Each 1.3 mm steel piston of an eight-channel pipette needs an end piece by which a common bar can raise and lower it without play, since 0.1 mm lost is 0.13 µL of dose; with eight in each pipette, 80,000 are needed a year. The piston ends in a flat head, 2.2 mm across and 0.7 mm thick, whose underside lies level with the floor of the bar's channel, and from that level the floor is 1.3 mm thick, with 3.5 mm wide slots open to the front at 9 mm pitch. A spring finger 3 mm wide presses down on the piston's axis with 2.1 N if it is met 1.8 mm above the floor, against 0.2 N of seal drag, and the channel's end wall stands 2.8 mm from the outermost piston's axis, with a 0.65 mm radius at its foot.

Any looseness between piston and bar goes straight into the dose, so the knob is moulded over the piston's head instead of being fitted to it. PEI shrinks on to the steel, and the 2.2 mm head gives it a shoulder to hold by.

The knob is 5.4 mm across, which bridges the 3.5 mm slot and just clears the end wall. Its lower edge is chamfered by 0.4 mm; with a sharp one the outermost knobs would ride up on the radius at the wall's foot.

Below it a neck of 3.3 mm surrounds the piston and enters the slot with 0.1 mm to spare on each side. At 1.2 mm long it stays within the thickness of the floor.

The top is 1.95 mm high, with a dimple 0.15 mm deep. The dimple's flat is as wide as the finger, 3 mm, and lies at the 1.8 mm where the finger gives its 2.1 N. That is ten times the drag, so the knob stays on the floor in both directions.

CAD program (OpenSCAD, mm):

```openscad
// Piston knob.

$fn = 96;

piston_d = 1.3;
piston_l = 31.5;
knob_d = 5.4;
knob_h = 1.95;
knob_neck_d = 3.3;
knob_edge = 0.4;
dimple = 0.15;
finger_w = 3;

module piston() {  // from the underside of its knob
    rotate_extrude()
        polygon([
            [0, 0.7 - piston_l],
            [0.45, 0.7 - piston_l],
            [piston_d / 2, 1.1 - piston_l],
            [piston_d / 2, 0],
            [1.1, 0],
            [1.1, 0.7],
            [0, 0.7]
        ]);
}

module knob() {
    difference() {
        rotate_extrude()
            polygon([
                [0, -1.2],
                [knob_neck_d / 2, -1.2],
                [knob_neck_d / 2, 0],
                [knob_d / 2 - knob_edge, 0],
                [knob_d / 2, knob_edge],
                [knob_d / 2, knob_h - knob_edge],
                [knob_d / 2 - 0.5, knob_h],
                [2, knob_h],
                [finger_w / 2, knob_h - dimple],
                [0, knob_h - dimple]
            ]);
        piston();
    }
}

knob();
```
